A small upright motor drives a shaker's crank through an elastic flat belt. It needs a bracket on the floor pan.

- Datum: the pan's top face, under the motor's axis; x along the belt toward the crank, 150 mm away.
- The motor is 58 mm across, 25 mm high and weighs 0.38 kg. Its shaft points up. Its upper face lies 27.5 mm above the pan and has a boss 15.8 mm across and 2 mm high, and four M3 threads at 20 mm radius, at 45° to x.
- The motor's pulley begins 31.5 mm above the pan.
- The pan has M4 threads at x = ±17, y = ±52 mm.
- The motor must shift at least 3 mm each way along x, to set the belt.
- The belt pulls along x, 36 mm above the pan. Its driving force is 14 N.
- 1,500 a year, for a dry space inside the case.

The motor hangs under a small bridge, which leaves its shaft free for the pulley above. One strip of 2 mm DC01 makes it, cut by laser, folded four times and zinc-plated.

- **Legs:** both stand parallel to the belt and are 60 mm wide. The belt pulls them edgewise, where sheet is stiff, and not across their 2 mm thickness. They are 72 mm apart inside, so the motor has 7 mm on each side.
- **Top:** its underside lies 27.5 mm above the pan. At 2 mm thick it ends flush with the motor's boss and 2 mm below the pulley.
- **Motor holes:** a 16 mm hole centres the boss, and four 3.4 mm holes take M3 screws.
- **Feet:** they turn outward, so the screws are reached from above with the motor in place. Each has two slots, 12 × 4.5 mm along the belt, which let the motor shift 4 mm each way.

The model, in build123d:

```python
"""Motor mount. The origin lies on the motor's axis in the upper face of the top, 29.5 mm above the pan; x runs toward the crank, z up."""

from math import copysign, cos, radians, sin, tan
from build123d import *

UP = (0, 0, 1)
DOWN = (0, 0, -1)
LEFT = (-1, 0, 0)
HANDS = (-1, 1)
UNDER = (Align.CENTER, Align.CENTER, Align.MAX)
CLEAR = {3: 3.4, 4: 4.5, 5: 5.5, 6: 6.6}  # clearance holes
SHEET = 1.5
BRACKET = 2
PLATE = 3
FLOOR = 18
PAN_Z = FLOOR + SHEET
PAN_TOP = PAN_Z + PLATE
SHAFTS = [(0, 233), (-105, 365), (105, 365)]  # the driven one, then the idlers
MOTOR = (-150, SHAFTS[0][1])
MOTOR_Z = 50
MOTOR_HOLES = 20


def at(point, way=UP, x=None):
    """A place whose z axis points along way."""
    return Plane(point, x_dir=x, z_dir=way).location


def ring_of(centre, r, n=3, start=0):
    return [(centre[0] + r * cos(radians(start + 360 * k / n)), centre[1] + r * sin(radians(start + 360 * k / n))) for k in range(n)]


def square_of(centre, wide, deep):
    return [(centre[0] + i * wide / 2, centre[1] + j * deep / 2) for i in HANDS for j in HANDS]


def both(half):
    """A symmetric outline from its right half."""
    return [*half, *((-x, y) for x, y in reversed(half))]


MOUNT_SCREWS = [at((*p, PAN_TOP + BRACKET)) for p in square_of(MOTOR, 34, 104)]
MOTOR_SCREWS = [at((*p, MOTOR_Z + BRACKET)) for p in ring_of(MOTOR, MOTOR_HOLES, 4, 45)]


def holes(places, d, depth=12, sink=None, point=False):
    """Holes from each place inward, countersunk if sink is given."""
    with BuildPart(mode=Mode.PRIVATE) as drill:
        Cylinder(d / 2, depth, align=UNDER)
        if sink:
            Cone(0, sink / 2, sink / 2, align=UNDER)
        if point:
            with Locations((0, 0, -depth)):
                Cone(0, d / 2, 0.3 * d, align=UNDER)
    add([place * drill.part for place in places], mode=Mode.SUBTRACT)


def plate(plane, outline, t):
    with BuildPart() as sheet:
        with BuildSketch(plane):
            Polygon(*outline, align=None)
        extrude(amount=t, dir=plane.z_dir)
    return sheet.part


def flange(plane, a, b, t, *legs, wider=0):
    """Folds the edge a-b of a sheet that lies on plane, to the left of a-b, with an inside radius of t and a relief
    at each end. Each leg is (angle, length), measured between the sharp corners of the face on plane."""
    a, b = (plane.from_local_coords(p) for p in (a, b))
    along, long = (b - a).normalized(), (b - a).length
    backs = [t * (2 if angle > 0 else 1) * tan(radians(abs(angle) / 2)) for angle, _ in legs] + [0]
    edge = Plane((a + b) / 2 + plane.z_dir * t / 2, along, along.cross(plane.z_dir)).offset(-backs[0])
    extrude(Face.make_rect(long + 6 * t, t, edge), backs[0] + t, edge.z_dir, mode=Mode.SUBTRACT)
    for k, (angle, leg) in enumerate(legs):
        centre = Pos(0, copysign(1.5 * t, angle))
        revolve(Face.make_rect(long, t, edge), Axis((edge.location * centre).position, along * -copysign(1, angle)), abs(angle))
        edge = Plane(edge.location * centre * Rot(-angle, 0, 0) * centre.inverse())
        flat = leg - backs[k] - backs[k + 1]
        extrude(Face.make_rect(long + 2 * wider, t, edge), flat, edge.z_dir)
        edge = edge.offset(flat)


plane, own, drop = Plane((0, 0, 0), LEFT, DOWN), Pos(-MOTOR[0], -MOTOR[1], -MOTOR_Z - BRACKET), MOTOR_Z - PAN_TOP
with BuildPart() as mount:
    add(plate(plane, both([(30, -38), (30, 38)]), BRACKET))
    for s in HANDS:
        flange(plane, (s * 30, s * 38), (-s * 30, s * 38), BRACKET, (90, drop), (-90, 23))
    holes([Pos()], 16)
    holes([own * screw for screw in MOTOR_SCREWS], CLEAR[3])
    with BuildSketch(Plane.XY.offset(-drop)):
        with Locations(*((own * screw).position + (0, 0, drop) for screw in MOUNT_SCREWS)):
            SlotOverall(12, CLEAR[4])  # the belt is tensioned along these
    extrude(amount=-BRACKET, mode=Mode.SUBTRACT)

result = mount.part
```
